Link from shoulder (J2) to elbow (J3) of a 50 kg robot, 200 a year. Datum: J2's axis and its reducer's output face; depth counts toward the robot's middle.

- J2 output: 222 mm pilot, twelve M16 on 170 mm, 10 mm dowel.
- J3 output: parallel, 860 mm up, depth 42; 180 mm pilot, twelve M12 on 136 mm, 8 mm dowel.
- To clear, screw heads included: J2, 250 mm across from depth 22, 295 from 54, 308 from 96; J3, 200 from 62, 238 from 84.
- Housings: discs of 366 mm (J2) and 286 mm (J3) end at depths 114 and 118. Outside them you have to 132 near J2, 118 near J3.
- 8 mm zero pins enter from that side, 216 mm from J2, 17° off centre toward the forearm, and 162 mm below J3.
- A 49 mm cable bundle enters the outer side 300 mm up and leaves at 610.

J2 peaks at 9,310 N m; the load hangs at depth 214. Coolant mist.

The load hangs well to one side of the link, so it twists the arm as well as bending it. That calls for a closed box. I cast it in ductile iron: 200 a year repays a pattern, and the two reducer cups, the box and the pads come in one piece.

At the waist the box is 190 by 97 mm with walls of 9 to 10 mm, which leaves about 220,000 mm³ at the cable windows. J2's peak gives 42 MPa, so stiffness and a wall that casts well decide the size, not strength. Wide arcs lead the waist into the two round ends.

The cables run inside, where they can't snag. Their two 84 mm windows also let the core out. Both reducer seats open to the same side, so they can be bored in one setting and stay parallel. The screws enter from the outer side, through 26 mm of iron at J2 and 22 mm at J3, where a key reaches them with the arm in place. Raised pads carry the reamed holes for the zero pins.

The model, in CadQuery:

```python
"""Lower arm. The origin is on J2's axis, in the robot's middle plane; z runs up to J3 and y outward, so the brief's depth is 214 - y."""

import math
import cadquery as cq

ARM_LENGTH = 860
STOCK = 3  # machining stock on castings
LEAD_IN = 0.8  # chamfer at the mouth of a milled seat
MASTER_PIN = 8
PITCH = {5: 0.8, 6: 1, 8: 1.25, 10: 1.5}
CLEARANCE = {12: 13.5, 16: 17.5}
REDUCER = {2: (222, (170, 12, 16), 10), 3: (180, (136, 12, 12), 8)}  # carrier, its screw ring and its dowel
J2_OUTPUT, J3_OUTPUT = 214, 172
J2_MASTER = (216, 82, 107)  # radius of the pin holes, and their angles on J2's housing and on the arm
ARM_Y, ARM_PARTING, ARM_WAIST, ARM_WALL = (108, 205), 128, 95, 9
ARM_HUB, ARM_HEAD, ARM_FLARE = 174, 134, (560, 300)
ARM_HEAD_TAPER = (138, 108)  # where the head begins to narrow, and its radius at the far face
ARM_HUB_BOSS = [(0, 198), (333, 198), (331, 216), (316, 236), (262, 243), (0, 243)]
ARM_HUB_CUP = [(0, 100), (320, 100), (308, 170), (294, 200), (286, 218), (250, 218), (242, 200), (216, 200), (214, 211), (120, 211), (116, 222), (0, 222)]
ARM_HEAD_CUP = [(0, 100), (248, 100), (245, 134), (210, 156), (206, 162), (174, 162), (172, 169), (90, 169), (86, 180), (0, 180)]
ARM_HUB_SEAT, ARM_HEAD_SEAT, ARM_HUB_RIM, ARM_HEAD_RIM = 240, 194, 203, 165
ARM_WINDOWS, ARM_WINDOW, WINDOW_COVER, WINDOW_SCREWS = (300, 610), 84, 124, (106, 4, 5)
ARM_MARK_PAD = [(-92, 224), (-66, 274), (-28, 248), (-56, 200), (-72, 196)]
ARM_MARK_BOSSES = [(-68, 254), (-46, 240), (-74, 220)]
ARM_MARK_RIB, ARM_HUB_RIB = (8, 205, 26), (190, 52, 74)  # width, direction and length of the bosses' ribs; radius and angles of the hub's
ARM_STOP = [(-12, 232), (16, 286), (64, 280), (52, 250), (56, 208)]
ARM_ELBOW_PAD, ARM_ELBOW_BOSS, ARM_ELBOW_FACE = (0, 692, 26, 30), (62, 700, 27), 99
J3_MASTER = (162, -88)  # radius of the pin holes, and the angle of the elbow's
ARM_EARTH_RADIUS = 118


def polar(radius, angle):
    return radius * math.cos(math.radians(angle)), radius * math.sin(math.radians(angle))


def corners(length, width):
    return [(x * length / 2, y * width / 2) for x, y in ((1, 1), (-1, 1), (-1, -1), (1, -1))]


def ring(pattern, z=0):
    """The places of a screw ring, which begins half a step from the x axis."""
    pcd, count = pattern[:2]
    places = [polar(pcd / 2, (180 + 360 * k) / count) for k in range(count)]
    return [(x, z + dz) for x, dz in places]


def side_view(y, x=0, z=0):
    """A workplane for side views (x, z), which extrudes towards -y."""
    return cq.Workplane("XZ", origin=(x, y, z))


def outline(plane, points, radius=0, keep=lambda p: False):
    """A closed wire from corner points, each corner rounded as far as its sides allow."""
    points = [cq.Vector(*p) for p in points]
    turns = []
    for before, here, after in zip(points[-1:] + points[:-1], points, points[1:] + points[:1]):
        a, b = before - here, after - here
        half = a.getAngle(b) / 2
        if not radius or keep(here) or half > 1.5:
            turns.append([here])
            continue
        reach = min(radius / math.tan(half), 0.45 * a.Length, 0.45 * b.Length)
        a, b = a.normalized(), b.normalized()
        crown = (a + b).normalized() * (reach * (1 - math.sin(half)) / math.cos(half))
        turns.append([here + a * reach, here + crown, here + b * reach])
    wire = plane.moveTo(turns[0][-1].x, turns[0][-1].y)
    for turn in turns[1:] + turns[:1]:
        wire = wire.lineTo(turn[0].x, turn[0].y)
        if len(turn) == 3:
            wire = wire.threePointArc((turn[1].x, turn[1].y), (turn[2].x, turn[2].y))
    return wire.close()


def arc_slot(plane, radius, start, end, width):
    """A closed wire around an arc about the origin, with round ends."""
    half, middle = width / 2, (start + end) / 2
    (x0, z0), (x1, z1) = polar(radius, start), polar(radius, end)
    (u0, w0), (u1, w1) = polar(half, start - 90), polar(half, end + 90)
    return (
        plane.moveTo(*polar(radius + half, start))
        .threePointArc(polar(radius + half, middle), polar(radius + half, end))
        .threePointArc((x1 + u1, z1 + w1), polar(radius - half, end))
        .threePointArc(polar(radius - half, middle), polar(radius - half, start))
        .threePointArc((x0 + u0, z0 + w0), polar(radius + half, start))
        .close()
    )


def revolved(profile, x=0, z=0, blend=0):
    """Revolves (diameter, y) points about an axis along y; blend rounds the corners of a cast profile."""
    section = outline(cq.Workplane("XY", origin=(x, 0, z)), [(d / 2, y) for d, y in profile], blend, keep=lambda p: p.x == 0)
    return section.revolve(360, (0, 0, 0), (0, 1, 0))


def rod(d, start, end, z=0):
    return revolved([(0, start), (d, start), (d, end), (0, end)], 0, z)


def blend_in(casting, feature, radius):
    """Adds a feature and rounds the corners where it meets the casting."""
    joined = casting.union(feature)
    old = cq.Compound.makeCompound(casting.edges().vals() + feature.edges().vals())
    return (
        joined.edges()
        .filter(lambda e: cq.Vertex.makeVertex(*e.positionAt(0.5).toTuple()).distance(old) > 1e-3)
        .fillet(radius)
    )


def passage(d, depth):
    return [(0, -0.5), (d, -0.5), (d, depth + 0.5), (0, depth + 0.5)]


def reamed(d, depth):
    return [(0, -0.5), (d, -0.5), (d, depth), (0, depth + d / 2 / math.tan(math.radians(70)))]


def tapped(m, engaged):
    core = round(m - PITCH[m], 1)
    thread = math.ceil(engaged + 1.5 * PITCH[m])
    depth = thread + math.ceil(1.6 * PITCH[m])
    return [(0, -0.5), (m, -0.5), (m, thread), (core, thread), (core, depth), (0, depth + core / 2 / math.tan(math.radians(70)))]


def drill(casting, points, y, way, profile):
    """Cuts holes of a (diameter, depth) profile at (x, z) points, from y towards +y or -y."""
    tools = [revolved([(d, y + way * depth) for d, depth in profile], x, z).val() for x, z in points]
    return casting.cut(cq.Compound.makeCompound(tools))


def arm_side(y, inset=0):
    """Side view: the hub and the head, joined by a waist through tangent arcs."""
    waist, ends = ARM_WAIST - inset, []
    for radius, flare, z, way in ((ARM_HUB, ARM_FLARE[0], 0, 1), (ARM_HEAD, ARM_FLARE[1], ARM_LENGTH, -1)):
        run = math.sqrt((radius + flare) ** 2 - (ARM_WAIST + flare) ** 2)
        share = (radius - inset) / (radius + flare)
        ends.append(((ARM_WAIST + flare) * share, z + way * run * share, z + way * run, z - way * (radius - inset)))
    (x0, z0, straight0, tip0), (x1, z1, straight1, tip1) = ends
    return (
        side_view(y)
        .moveTo(-x0, z0)
        .threePointArc((0, tip0), (x0, z0))
        .tangentArcPoint((waist, straight0), relative=False)
        .lineTo(waist, straight1)
        .tangentArcPoint((x1, z1), relative=False)
        .threePointArc((0, tip1), (-x1, z1))
        .tangentArcPoint((-waist, straight1), relative=False)
        .lineTo(-waist, straight0)
        .tangentArcPoint((-x0, z0), relative=False)
        .close()
    )


def arm_room():
    """The box girder's inside, which is cored through the two cable windows."""
    near, far = ARM_Y
    room = (
        arm_side(near + ARM_WALL, ARM_WALL + 1)
        .extrude(-(far - near - 2 * ARM_WALL))
        .cut(rod(2 * ARM_HUB - 6, 0, 300))
        .cut(rod(2 * ARM_HEAD, 0, 300, ARM_LENGTH))
        .faces("<Y or >Y")
        .edges()
        .fillet(6)
    )
    for z in ARM_WINDOWS:
        room = room.union(rod(ARM_WINDOW, far + 2 - 20, far + 2 + STOCK, z))
    return room


def arm_body():
    near, far = ARM_Y
    begin, radius = ARM_HEAD_TAPER
    head = (
        side_view(begin - 1, 0, ARM_LENGTH - 150)
        .slot2D(300 + 2 * (ARM_HEAD + 1), 2 * (ARM_HEAD + 1), 90)
        .workplane(offset=-(far + 2 - (begin - 1)))
        .slot2D(300 + 2 * radius, 2 * radius, 90)
        .loft(ruled=True)
    )
    taper = side_view(begin, 0, ARM_LENGTH).rect(320, 400).extrude(-(far + 1 - begin)).cut(head)

    casting = (
        arm_side(ARM_PARTING)
        .extrude(ARM_PARTING - near, taper=1)
        .union(arm_side(ARM_PARTING).extrude(ARM_PARTING - far, taper=1))
    )
    casting = casting.faces(">Y").edges().fillet(14)
    casting = casting.faces("<Y").edges().fillet(8)
    casting = casting.cut(taper)
    casting = blend_in(casting, revolved(ARM_HUB_BOSS, blend=6), 8)

    face = far + 2
    for z in ARM_WINDOWS:
        casting = casting.union(
            revolved([(0, face - 4), (WINDOW_COVER + 4, face - 4), (WINDOW_COVER, face + STOCK), (0, face + STOCK)], 0, z)
        )

    casting = blend_in(casting, outline(side_view(near + 2), ARM_MARK_PAD, 5).extrude(near + 2 - 90, taper=4), 5)
    for x, z in ARM_MARK_BOSSES:
        casting = casting.union(revolved([(0, 84), (14.5, 84), (17.5, near + 2), (0, near + 2)], x, z))
    width, angle, length = ARM_MARK_RIB
    for x, z in ARM_MARK_BOSSES[:2]:
        plane = side_view(near + 2, x, z).transformed(rotate=(0, 0, angle))
        rib = outline(plane, [(u + length / 2, v) for u, v in corners(length, width)], 3)
        casting = casting.union(rib.extrude(near + 2 - 86, taper=2))

    rib = arc_slot(side_view(near + 1), *ARM_HUB_RIB, 12).workplane(offset=5)
    rib = arc_slot(rib, *ARM_HUB_RIB, 12 - 2 * 5 * math.tan(math.radians(20))).loft(ruled=True)
    casting = casting.union(rib)

    casting = blend_in(casting, outline(side_view(near + 2), ARM_STOP, 5).extrude(near + 2 - 86, taper=4), 8)
    x, z, width, length = ARM_ELBOW_PAD
    pad = outline(side_view(near + 2, x, z), corners(width, length), 3).extrude(near + 2 - ARM_ELBOW_FACE, taper=4)
    casting = blend_in(casting, pad, 5)
    x, z, d = ARM_ELBOW_BOSS
    boss = revolved([(0, ARM_ELBOW_FACE), (d, ARM_ELBOW_FACE), (d + 3, near + 2), (0, near + 2)], x, z)
    casting = blend_in(casting, boss, 5)
    return casting.cut(
        revolved([(0, ARM_HEAD_SEAT + STOCK), (168, ARM_HEAD_SEAT + STOCK), (176, far + 1), (0, far + 1)], 0, ARM_LENGTH)
    )


piece = arm_body().cut(arm_room())

# the hollows that take the reducers
piece = piece.cut(revolved(ARM_HUB_CUP, blend=2)).cut(revolved(ARM_HEAD_CUP, 0, ARM_LENGTH, blend=2))

# carrier rims, seats and screw lands, with their screw rings, dowels and grease holes
for n, z, output, rim, rim_size, land, land_size in (
    (2, 0, J2_OUTPUT, ARM_HUB_RIM, 250, ARM_HUB_SEAT, 288),
    (3, ARM_LENGTH, J3_OUTPUT, ARM_HEAD_RIM, 200, ARM_HEAD_SEAT, 168),
):
    carrier, screws, dowel = REDUCER[n]
    piece = piece.cut(rod(rim_size, rim - STOCK - 0.5, rim, z))
    piece = piece.cut(
        revolved([(0, output), (carrier, output), (carrier, rim + LEAD_IN), (carrier + 2 * LEAD_IN, rim), (0, rim)], 0, z)
    )
    piece = piece.cut(rod(land_size, land, land + STOCK + 0.5, z))
    piece = drill(piece, ring(screws, z), land, -1, passage(CLEARANCE[screws[2]], land - output))
    piece = drill(piece, [(screws[0] / 2, z)], output, 1, reamed(dowel, dowel + 2))
    piece = drill(piece, [(0, z)], land, -1, passage(10, 19))

# cable windows
for z in ARM_WINDOWS:
    face = ARM_Y[1] + 2
    piece = piece.cut(rod(WINDOW_COVER + 6, face, face + STOCK + 0.5, z))
    piece = drill(piece, ring(WINDOW_SCREWS, z), face, -1, passage(WINDOW_SCREWS[2], ARM_WALL + 2))

piece = drill(piece, [(0, ARM_EARTH_RADIUS)], ARM_HUB_SEAT, -1, tapped(6, 9))
piece = drill(piece, ARM_MARK_BOSSES, 84, 1, tapped(6, 9))
piece = drill(piece, [(8, 240)], 86, 1, tapped(10, 14))
piece = drill(piece, [ARM_ELBOW_BOSS[:2]], ARM_ELBOW_FACE, 1, tapped(8, 9))
piece = drill(piece, [polar(*J2_MASTER[::2])], 90, 1, reamed(MASTER_PIN, 12))
piece = drill(piece, [(0, ARM_LENGTH - J3_MASTER[0])], ARM_ELBOW_FACE, 1, reamed(MASTER_PIN, 12))

result = piece
```
